Needed: the pinion that turns the wheel axle of a small floor robot, 60,000 a year. Datum: the point where the axle crosses the upright drive shaft; distances run along the axle.
- Mate: acetal straight bevel gear on the upright shaft, 20 teeth, module 1, 20°, profile shift -0.25. Its teeth lie 6.4 to 10.5 mm from that shaft's axis. Ratio 20:12, shafts at 90°.
- The mate's hub, Ø5.6, ends 3.6 mm above the axle's centre line.
- Axle: knurled seat Ø3.5 from 2.2 to 10.7 mm, then a Ø5 collar that takes thrust. The pinion is pushed on from the other side, over a Ø3 end.
- The turret's floor lies 7.8 mm below the centre line.
- Torque 0.064 N m at most, both directions; greased.

The mate is acetal, so this gear is nylon: unlike plastics wear each other less. It is injection moulded, with a pin gate on the free end of its hub, away from the face that meets the collar.

Twelve teeth, shifted by +0.25 to match the gear, run from 7 to 10.4 mm. At their middle the peak load is 0.064/0.0052 = 12 N. Full teeth would reach 7.7 mm from the axis and all but touch the turret's floor. I trim them to 14 mm across, which leaves 0.8 mm.

The hub is long, from 1.5 to 10.7 mm, to grip the whole knurled seat. At 6.2 mm across it passes 0.5 mm under the mate's hub. The bore is 3.42 mm, a press fit on the seat that slides freely over the 3 mm end. The back stops on the collar, which sets the mesh without a shim.

The part in CadQuery (millimetres):

```python
"""Bevel pinion."""

import math
import cadquery as cq

DRAFT = 1
TIGHT = 0.08
LEAD_IN = 0.3
PINION_SEAT_D = 3.5
BEVEL_MODULE, BEVEL_TEETH, PINION_TEETH, BEVEL_SHIFT = 1, 20, 12, 0.25
PINION_NOSE, PINION_TOE, PINION_BACK, PINION_HUB = 1.5, 7, 10.4, 10.7
MODULE = 0.5
BACKLASH = 0.06


def tan(degrees):
    return math.tan(math.radians(degrees))


def peg(d, z0, z1, draft=0):
    """A boss or a hole of diameter d at z0, which narrows toward z1 by its draft."""
    return turned((0, z0), (d / 2, z0), (d / 2 - abs(z1 - z0) * tan(draft), z1), (0, z1))


def turned(*points):
    """A solid of revolution about z through points (r, z)."""
    return cq.Workplane("XZ").polyline(points).close().revolve(360, (0, 0, 0), (0, 1, 0))


def bore(d, mouth, end):
    """A hole with a lead-in at its mouth."""
    way = math.copysign(LEAD_IN, end - mouth)
    return turned((0, mouth), (d / 2 + LEAD_IN, mouth), (d / 2, mouth + way), (d / 2, end), (0, end))


def tooth_flank(teeth, module, shift, addendum=1.0):
    """Radius and half angle of an involute tooth of 20 degrees: at its root, and at three places up its flank."""
    pitch, involute = module * teeth / 2, lambda a: math.tan(a) - a
    base = pitch * math.cos(math.radians(20))
    root, tip = pitch - module * (1.25 - shift), pitch + module * (addendum + shift)
    half = (module * (math.pi / 2 + 2 * shift * tan(20)) - BACKLASH * module / MODULE) / 2 / pitch + involute(math.radians(20))
    start = max(base, root + 0.25 * module)
    flank = [(r, half - involute(math.acos(base / r))) for r in (start, (start + tip) / 2, tip)]
    return [(root, flank[0][1] + 0.04 * module / root), *flank]


def toothed(teeth, flank, z):
    """The outline of a gear at height z, with a tooth on +x."""
    outline = cq.Workplane("XY", origin=(0, 0, z))
    for k in range(teeth):
        turn = 2 * math.pi * k / teeth
        rising = [(r * math.cos(turn - a), r * math.sin(turn - a)) for r, a in flank]
        falling = [(r * math.cos(turn + a), r * math.sin(turn + a)) for r, a in flank]
        outline = outline.lineTo(*rising[0]) if k else outline.moveTo(*rising[0])
        outline = (
            outline.lineTo(*rising[1])
            .threePointArc(rising[2], rising[3])
            .lineTo(*falling[3])
            .threePointArc(falling[2], falling[1])
            .lineTo(*falling[0])
        )
    return outline.close().val()


def bevel_cone(teeth, mate, shift, z0, z1):
    """Straight bevel teeth between two planes; their apex is the origin."""
    angle, reach = math.atan2(teeth, mate), BEVEL_MODULE * math.hypot(teeth, mate) / 2
    virtual = teeth / math.cos(angle)  # the spur gear that the back cone unrolls to
    flank = [
        (math.tan(angle + math.atan((r - BEVEL_MODULE * virtual / 2) / reach)), a / math.cos(angle))
        for r, a in tooth_flank(virtual, BEVEL_MODULE, shift, 0.9)
    ]
    outlines = [toothed(teeth, [(z * r, a) for r, a in flank], z) for z in (z0, z1)]
    return cq.Workplane(obj=cq.Solid.makeLoft(outlines, True))


result = (
    bevel_cone(PINION_TEETH, BEVEL_TEETH, BEVEL_SHIFT, PINION_TOE, PINION_BACK)
    .intersect(peg(14, PINION_BACK, 0, draft=3))
    .union(peg(6.2, PINION_TOE, PINION_NOSE, draft=DRAFT))
    .union(peg(6.2, PINION_BACK, PINION_HUB))
    .cut(bore(PINION_SEAT_D - TIGHT, PINION_HUB, PINION_NOSE))
)
```
